- Stands at a rear corner of a delivery robot's body and holds two shelves and the top plate.
- Datum: centre of its foot, on the inner face. The floor plate is below; the top plate's underside is 711 mm above. Both plates have 5.8 mm holes 16 mm ahead of and behind the datum, 4 mm outboard.
- The shelves' side flanges lie against the inner face. Each has one M4 nut on the centre line, at 23 and 357 mm up. The screws come from outside.
- Each shelf screw brings up to 50 N. The upright also keeps the body from racking when someone leans on it.
- Cover ribs begin 32 mm outboard of the inner face.
- 6,000 a year, used indoors.

The shelf loads are tiny for any metal section, so stiffness and simple joints decide the shape. An extruded 6063-T6 profile gives both, and needs only a saw cut, two cross holes and four threads.

The inner face is a flat 5 mm web, 42 mm wide, so the shelf flanges lie flush. Two 3 mm flanges on its edges reach out to 31.5 mm and turn the web into a channel that resists bending both ways, just inside the cover's ribs.

Beside the flanges the web thickens into two screw ports, 32 mm apart. Tapped M5, 14 mm deep at each end, they tie the upright to floor and top plate with two screws each, so it cannot turn. Between the ports 22 mm of plain web stays free for the heads of the M4 shelf screws, whose holes are 4.8 mm.

The model, in CadQuery:

```python
"""Rear upright."""

import cadquery as cq

WIDE = {3: 3.6, 4: 4.8, 5: 5.8, 6: 7}  # ISO 273, coarse
WALL = 3
OPENINGS = (620, 315), (286, 235)  # lower edge, height
BAY_SILL = 7  # keeps the load off the doors
UPPER_BAY, LOWER_BAY = [(z - BAY_SILL, height + BAY_SILL) for z, height in OPENINGS]  # floor, height
FLOOR_T = 3
FLOOR_Z = 236
FLOOR_TOP = FLOOR_Z + FLOOR_T
HEAD_Z = 950
WEB = 5
UPRIGHT_FLANGE = 31.5
PORT_OUT = 4
PORT_W = 10
PORT_D = 4.2
UPRIGHT_L = HEAD_Z - FLOOR_TOP
REAR_UPRIGHT = (-21, 21)
REAR_PORTS = (-16, 16)
SHELF_SCREW_DOWN = 14
SHELVES = (LOWER_BAY[0] - WALL, UPPER_BAY[0] - WALL)


def bars(depth, width, ys):
    """Full-length bars that stand out from the inner face of the web."""
    return (
        cq.Workplane("XY")
        .pushPoints([(0, y) for y in ys])
        .box(depth, width, UPRIGHT_L, centered=(False, True, False))
    )


def upright(span, ports, flanges):
    """A web with screw ports and stiffening flanges on its outer side."""
    return (
        bars(WEB, span[1] - span[0], [sum(span) / 2])
        .union(bars(PORT_OUT + WEB, PORT_W, ports))
        .union(bars(UPRIGHT_FLANGE, 3, flanges))
        .edges("|Z")
        .fillet(1)
        .cut(port_bores(PORT_D, 0, UPRIGHT_L, ports))
    )


def port_bores(d, z, length, ports):
    return (
        cq.Workplane("XY", origin=(0, 0, z))
        .pushPoints([(PORT_OUT, y) for y in ports])
        .circle(d / 2)
        .extrude(length)
    )


PORT_THREAD = 14
ports = REAR_PORTS

post = upright(REAR_UPRIGHT, ports, [REAR_UPRIGHT[0] + 1.5, REAR_UPRIGHT[1] - 1.5])
for z in (0, UPRIGHT_L - PORT_THREAD):
    post = post.cut(port_bores(5, z, PORT_THREAD, ports))

holes = (
    cq.Workplane("YZ")
    .pushPoints([(0, z - SHELF_SCREW_DOWN - FLOOR_TOP) for z in SHELVES])
    .circle(WIDE[4] / 2)
    .extrude(WEB)
)

result = post.cut(holes)
```
